- Seals a round glass window against the underside of a flat aluminium plate, so that no water enters the optical room above.
- Window: 90 mm across, 3 mm thick. A collar with a bore of 90.2 mm surrounds both window and gasket.
- When clamped, plate and glass stand 1.2 mm apart.
- Holes in the plate reach 41 mm from the window's axis at one side. A laser beam and a camera look through, and need the middle 80 mm clear.
- Rain and hose water from below, sunlight, and warmth from the plate.
- 3,000 a year; workshops will replace it when they change the window.

A flat ring is enough, since both faces are flat and the gap is fixed. It is cut from 1.5 mm EPDM sheet on a steel-rule die. EPDM stands water, sun and warmth, and solid rubber can't soak up water at its cut edges.

In the 1.2 mm gap the ring is squeezed by 0.3 mm, a fifth of its thickness. That seals without pressing hard on the glass.

Its outside is 90 mm, the same as the window, so the collar centres both. The bore is 83 mm. That puts the edge 0.5 mm outside the plate's holes and leaves a sealing face 3.5 mm wide. Squeezed rubber has to go somewhere, and the collar blocks it outside, so the bore closes in by about 0.8 mm a side. It still leaves more than 81 mm clear.

CAD program (CadQuery, mm):

```python
"""Window gasket."""

import cadquery as cq

WINDOW_D = 90
CLAMP_R = (41, 56)

WINDOW_GASKET = (2 * CLAMP_R[0] + 1, WINDOW_D, 1.5)

inner_d, outer_d, thickness = WINDOW_GASKET

result = cq.Workplane("XY").circle(outer_d / 2).circle(inner_d / 2).extrude(thickness)
```
